Between a robot's roll joint and its wrist runs this link, 607 mm from rear face to front face. The rear face meets a reducer output with a 112 mm spigot, a 6 mm dowel and twelve M8 on 132 mm, whose screws come from the reducer's side. At the front the wrist has a 64 mm spigot, 6 mm long, a 6 mm dowel and eight M8 on 88 mm, with heads on this link's side; a fitter must reach them with a ratchet on site. A 5 mm rubber disc lies behind that spigot, and two 8 mm leads run through. The worst load is 2.0 kN across the axis, 1,274 mm from the rear face. Users want three pairs of M6 fixing points. The front half must pass a 300 mm opening. Coolant mist; 300 a year.

Mass here loads every joint behind it, so the link is a tapered tube in A356, sand cast round one core that also leaves the inside free for the leads. The outside shrinks from 178 to 144 mm in diameter with a 7 mm wall.

The wrist's screw heads lie inside, so a 100 × 48 mm hatch window opens the side 482 mm from the rear face. That is the weakest section: 2.0 kN × 0.79 m = 1.6 kN m gives about 23 MPa there, even without counting the thick pad round the window. The pad also carries the hatch's six M5 threads.

The rear flange is 29 mm thick for the blind M8 threads. The front flange is 18 mm, faced inside for the screw heads. Its 64 mm seat is 11 mm deep, for the spigot and the rubber disc behind it. Three outside bosses carry the M6 pairs. Both ends are turned.

The model, in build123d:

```python
"""Forearm. z runs along the roll axis toward the wrist: the rear face lies at z = 233, the front face at z = 840."""

import math
from dataclasses import dataclass, replace
from functools import cache
from build123d import *

STOCK = 3  # on each machined face of a casting
LEAD_IN = 0.8  # chamfer at the mouth of a seat
PLAY = 0.04
PRESS = 0.02
SLIDE = 0.02
CAST_TICK = 1.5
PITCH = {3: 0.5, 4: 0.7, 5: 0.8, 6: 1, 8: 1.25, 10: 1.5, 12: 1.75, 16: 2}
TAP_DRILL = {3: 2.5, 4: 3.3, 5: 4.2, 6: 5, 8: 6.8, 10: 8.5, 12: 10.2, 16: 14}
CLEARANCE = {3: 3.4, 4: 4.5, 5: 5.5, 6: 6.6, 8: 9, 10: 11, 12: 13.5, 16: 17.5}
GROOVES = {2: (1.5, 2.8), 3: (2.5, 4)}  # for O-rings, by cord: depth, width
FOAM_SET = 3.2
DRILL_POINT, JIG_POINT = 140, 118  # carbide, and HSS
X, Y, Z = Vector(1, 0, 0), Vector(0, 1, 0), Vector(0, 0, 1)


def facing(origin, normal, x_dir=None):
    """A face's plane: its normal points out of the metal."""
    return Plane(origin, x_dir=x_dir or (Y if abs(Vector(normal).X) > 0.99 else X), z_dir=normal)


def polar(r, angle, centre=(0, 0)):
    return centre[0] + r * math.cos(math.radians(angle)), centre[1] + r * math.sin(math.radians(angle))


def circle_of(d, count, start=0):
    return [polar(d / 2, start + 360 * k / count) for k in range(count)]


def corners_of(u, v):
    return [(-u / 2, -v / 2), (u / 2, -v / 2), (u / 2, v / 2), (-u / 2, v / 2)]


def pair_of(u):
    return [(-u / 2, 0), (u / 2, 0)]


@dataclass(frozen=True)
class Holes:
    """A pattern of holes that starts on a plane. sink: a counterbore or spot face (diameter, height) above it."""
    plane: Plane
    points: list
    d: float
    depth: float
    kind: str = "drill"  # or "tap", "ream"
    through: bool = False
    sink: tuple = None
    point: int = DRILL_POINT

    @property
    def drilled(self):
        """Diameter and depth of the drill's full body."""
        d = {"drill": self.d, "tap": TAP_DRILL.get(self.d), "ream": self.d - 0.2}[self.kind]
        spare = self.through or self.kind == "ream" and self.point != JIG_POINT  # a jig reams to the floor
        return d, self.depth + (3 * PITCH[self.d] if self.kind == "tap" else 1.5 * spare)

    @property
    def reach(self):
        """How deep the finished diameter goes."""
        return self.depth + self.through * (2 * PITCH[self.d] if self.kind == "tap" else 0.5)

    def places(self, above=0):
        return [self.plane.location * Pos(u, v, above) for u, v in self.points]

    def from_behind(self):
        """The same through holes, drilled from their far side."""
        plane = self.plane.offset(-self.depth)
        return replace(self, plane=facing(plane.origin, -plane.z_dir, plane.x_dir), points=[(u, -v) for u, v in self.points],
            depth=self.depth + (self.sink or (0, 0))[1], sink=None)

    def opposite(self, play=0.2):
        """The holes that take the free ends of dowels pressed into these: a pilot centres the piece, and the dowel only clocks it."""
        return Holes(facing(self.plane.origin, -self.plane.z_dir, self.plane.x_dir), [(u, -v) for u, v in self.points], self.d + play, self.depth + 1)

    def within(self, place):
        """The same holes in the coordinates of a piece that stands at place."""
        return replace(self, plane=Plane(as_location(place).inverse() * self.plane.location))

    def threads(self):
        return [{"male": False, "d": self.d, "pitch": PITCH[self.d], "from": list(a.position), "to": list(b.position)}
            for a, b in zip(self.places(), self.places(-self.depth))]


@dataclass(frozen=True)
class Bolts:
    """Cap screws whose threads start on a plane, and whose heads bear grip above it."""
    plane: Plane
    points: list
    size: int
    length: int
    grip: float

    def taps(self, through=None):
        return Holes(self.plane, self.points, self.size, through or math.ceil(self.length - self.grip + 2 * PITCH[self.size]), "tap", bool(through))

    def clear(self, sink=None, thick=None):
        return Holes(self.plane.offset(self.grip), self.points, CLEARANCE[self.size], thick or self.grip, through=True, sink=sink)


@dataclass(frozen=True)
class Seat:
    """A faced ring and the bores in it: steps of (diameter, depth below the plane), round a cored hole."""
    plane: Plane
    face: float
    steps: tuple
    cored: float
    lead_in: float = LEAD_IN

    def bores(self):
        """Diameter, top, depth and lead-in of each step; a shallow relief has no lead-in."""
        tops = (0, *(depth for _, depth in self.steps))
        return [(d, top, depth, self.lead_in * (depth - top > 3)) for (d, depth), top in zip(self.steps, tops)]


@dataclass(frozen=True)
class ORing:
    """An O-ring about z, with its middle at z."""
    bore: float
    cord: float
    z: float
    in_face: bool = False


def on_shaft(d, cord, z):
    return ORing(d - 2 * GROOVES[cord][0], cord, z)


@dataclass(frozen=True)
class Tick:
    """A V-groove along a plane's x. A joint stands at zero when its two ticks are in line."""
    plane: Plane
    length: float
    depth: float = CAST_TICK


@dataclass(frozen=True)
class Round:
    """A turned shape along z. outside and inside: (diameter, z at its end) for each length, from z = start."""
    outside: tuple
    inside: tuple = ()
    start: float = 0
    edge: float = 0.5

    def line(self, inner=False):
        """The contour as (radius, z), with its outer corners chamfered."""
        steps, way, points, z0 = self.inside if inner else self.outside, -1 if inner else 1, [], self.start
        for k, (d, z1) in enumerate(steps):
            for z, other, along in ((z0, k - 1, 1), (z1, k + 1, -1)):
                step = way * (d - steps[other][0]) / 2 if 0 <= other < len(steps) else self.edge
                c = 0 if not d else step if step < 1.5 * self.edge else self.edge
                points += [(d / 2 - way * c, z), (d / 2, z + along * c)][::along] if c > 0 else [(d / 2, z)]
            z0 = z1
        return [p for k, p in enumerate(points) if k == 0 or math.dist(p, points[k - 1]) > 1e-6]

    @property
    def end(self):
        return self.outside[-1][1]

    @property
    def volume(self):
        lengths = lambda steps: sum(math.pi * d * d / 4 * (z - z0) for (d, z), z0 in zip(steps, (self.start, *(z for _, z in steps))))
        return lengths(self.outside) - lengths(self.inside)

    def section(self):
        return self.line() + (self.line(True)[::-1] or [(0, self.end), (0, self.start)])


def as_location(place):
    return place.location if isinstance(place, Plane) else place


def outline(points, plane=Plane.XY):
    """A sketch through (u, v) or (u, v, corner radius)."""
    with BuildSketch() as sketch:
        turn = sum(a[0] * b[1] - a[1] * b[0] for a, b in zip(points, [*points[1:], points[0]]))
        Polygon(*[p[:2] for p in (points if turn > 0 else points[::-1])], align=None)
        for u, v, *radius in points:
            if radius:
                fillet(sketch.vertices().sort_by_distance((u, v, 0))[0], radius[0])
    return plane.location * sketch.sketch


def oblong(u, v, radius, plane=Plane.XY):
    with BuildSketch() as sketch:
        RectangleRounded(u, v, radius) if radius else Rectangle(u, v)
    return plane.location * sketch.sketch


def spin(points, plane=Plane.XY, mode=Mode.ADD):
    """Revolves a section of (radius, height) about the plane's normal."""
    return revolve(plane.location * outline(points, Plane.XZ), Axis(plane.origin, plane.z_dir), mode=mode)


def rod(plane, d, low, high, mode=Mode.ADD, draft=0):
    spin([(0, low), (d / 2, low), (d / 2 - (high - low) * math.tan(math.radians(draft)), high), (0, high)], plane, mode)


def cut_holes(*patterns):
    cutters = []
    for holes in patterns:
        d, deep = holes.drilled
        section = [(holes.d / 2, -holes.reach), (holes.d / 2, 0)]
        if holes.through:
            section = [(0, -holes.reach), *section]
        else:
            section = [(0, -deep - d / 2 / math.tan(math.radians(holes.point / 2))), (d / 2, -deep),
                *([(d / 2, -holes.reach), section[0]] if holes.kind != "drill" else []), section[1]]
        mouth, high = holes.sink or (holes.d, 1)
        section += [*([(mouth / 2, 0)] if holes.sink else []), (mouth / 2, high), (0, high)]
        with BuildPart(mode=Mode.PRIVATE) as tool:
            spin(list(dict.fromkeys(section)))
        cutters += [place * tool.part for place in holes.places()]
    add(cutters, mode=Mode.SUBTRACT)


def cut_seats(*seats):
    cutters = []
    for seat in seats:
        section = [(0, STOCK + 1), *([(seat.face / 2, STOCK + 1), (seat.face / 2, 0)]
            if seat.face else [(seat.steps[0][0] / 2 + seat.lead_in, STOCK + 1)])]
        for d, top, depth, lead_in in seat.bores():
            section += [*[(d / 2 + lead_in, -top)] * (lead_in > 0), (d / 2, -top - lead_in), (d / 2, -depth)]
        cutters.append(spin([*section, (0, section[-1][1])], seat.plane, Mode.PRIVATE))
    add(cutters, mode=Mode.SUBTRACT)


def cut_ticks(*ticks):
    for tick in ticks:
        high = tick.depth + 1
        with BuildSketch(mode=Mode.PRIVATE) as mouth:
            SlotCenterToCenter(tick.length, 2 * high)
        extrude(tick.plane.offset(1).location * Rot(180, 0, 0) * mouth.sketch, high - 0.05, taper=45, mode=Mode.SUBTRACT)


@dataclass(frozen=True)
class Reducer:
    """Two-stage cycloidal reducer. The case's flange lies on z = 0, the output faces +z, the motor is at -z."""
    flange: tuple  # diameter, thickness
    pilot: int
    back: int
    front: int
    output: tuple  # diameter, z of its face
    spigot: tuple
    bore: tuple  # of the carrier, as Round.inside
    input: Round
    ratio: float
    kg: float
    name: str

    @property
    def o_ring(self):
        return on_shaft(self.pilot, 3, -5.5)


J4_REDUCER = Reducer((222, 16), 180, 32, 28, (158, 35), (112, 5), ((72 + SLIDE, 11), (66, 12), (42, 40)),
    Round(((55 + PRESS, -107), (57 - PLAY, -70), (84, -56), (60, 2), (55 + PRESS, 10.5)), ((44, 10.5),), -115.5), 32.54, 14.6,
    "hollow cycloidal reducer RV-50C, 490 N m, tilting moment 1764 N m, with main bearings and output seal")
J4_FACE = -198
FOREARM_START, SEAM = J4_REDUCER.output[1] - J4_FACE, 840
FOREARM_SKIN = [(116, FOREARM_START - STOCK), (116, 256), (118, 258), (118, 289, 8), (92, 300, 18), (89, 340, 200), (72, 720, 600),
    (73, 775, 120), (79, 806, 120), (79, SEAM + STOCK)]
FOREARM_ROOM = [(53, FOREARM_START - STOCK), (53, 262, 4), (98, 264, 8), (98, 280, 6), (83, 292, 14), (82, 340), (65, 720), (66, 780), (70, 819, 8),
    (24, 819), (24, SEAM + STOCK)]
WRIST_SPIGOT, TIP_FLANGE, TIP_FACE = 64, 18, 108
FORK_SPIGOT = (WRIST_SPIGOT - PLAY, 6)
NECK_SEAL = (63, 6, 5)
FOREARM_SEATS = [Seat(facing((0, 0, FOREARM_START), -Z), 244, ((J4_REDUCER.spigot[0], 34),), 2 * FOREARM_ROOM[0][0]),
                 Seat(facing((0, 0, SEAM), Z), 166, ((WRIST_SPIGOT, FORK_SPIGOT[1] + NECK_SEAL[2]), (54, TIP_FLANGE + STOCK + 1)),
                     2 * FOREARM_ROOM[-1][0])]
FOREARM_BOSSES = [(701, 84, 52, 22), (642, -84, 52, 22), (310, -116, 84, 36)]  # place, height (below the axis is +), length across, width
J4_OUTPUT_BOLTS = Bolts(facing((0, 0, FOREARM_START), -Z), circle_of(132, 12, 15), 8, 80, J4_REDUCER.output[1] + J4_REDUCER.back - 2)
FORK_BOLTS = Bolts(facing((0, 0, SEAM), -Z), circle_of(88, 8, 22.5), 8, 35, TIP_FLANGE)
FORK_DOWEL = Holes(facing((0, 0, SEAM), Z), [(44, 0)], 6, 8, "ream")
J4_DOWEL = Holes(J4_OUTPUT_BOLTS.plane, circle_of(132, 1), 6, 8, "ream", point=JIG_POINT)
J4_TICK = Tick(facing((0, FOREARM_SKIN[0][0], FOREARM_START + 6), Y, Z), 20)
HATCH, HATCH_COVER, HATCH_WINDOW, HATCH_PAD = facing((77, 0, 715), X, Z), (130, 76, 2), (100, 48), (134, 80, 26)
HATCH_BOLTS = Bolts(HATCH, [*corners_of(112, 60), (0, 31), (0, -31)], 5, 16, FOAM_SET + HATCH_COVER[2])
FOREARM_HOLES = dict(j4=J4_OUTPUT_BOLTS.taps(), fork=replace(FORK_BOLTS.clear(), plane=facing((0, 0, SEAM), Z)),
    dowel=replace(FORK_DOWEL, d=6.1, depth=9, kind="drill"), j4_dowel=J4_DOWEL, hatch=HATCH_BOLTS.taps(),
                     **{f"boss {k}": Holes(facing((0, high, z), Y * math.copysign(1, high)), pair_of(length - width), 6, 8, "tap")
                         for k, (z, high, length, width) in enumerate(FOREARM_BOSSES, 1)})


def blend(part, radius):
    """A cast fillet where the last feature meets the rest."""
    fillet(part.edges(Select.NEW), radius)


def closed(half):
    """A section for spin, closed along the axis."""
    return [(0, half[0][1]), *half, (0, half[-1][1])]


@cache
def forearm_outside():
    with BuildPart() as part:
        spin(closed(FOREARM_SKIN))
        for z, high, length, width in FOREARM_BOSSES:
            with BuildSketch(facing((0, high, z), -Y * math.copysign(1, high))):
                SlotOverall(length, width)
            extrude(amount=abs(high) - 55, taper=-3)
            blend(part, 4)
        extrude(oblong(*HATCH_PAD[:2], 12, HATCH), -HATCH_PAD[2])
        cut_ticks(J4_TICK)
    return part.part


@cache
def forearm_room():
    with BuildPart() as part:
        spin(closed(FOREARM_ROOM))
        extrude(oblong(*HATCH_WINDOW, 12, HATCH.offset(1)), -HATCH_PAD[2])
    return part.part


with BuildPart() as part:
    add(forearm_outside())
    add(forearm_room(), mode=Mode.SUBTRACT)
    cut_seats(*FOREARM_SEATS)
    rod(Plane.XY, TIP_FACE, SEAM - TIP_FLANGE - STOCK - 1, SEAM - TIP_FLANGE, Mode.SUBTRACT)
    cut_holes(*FOREARM_HOLES.values())

result = part.part
```
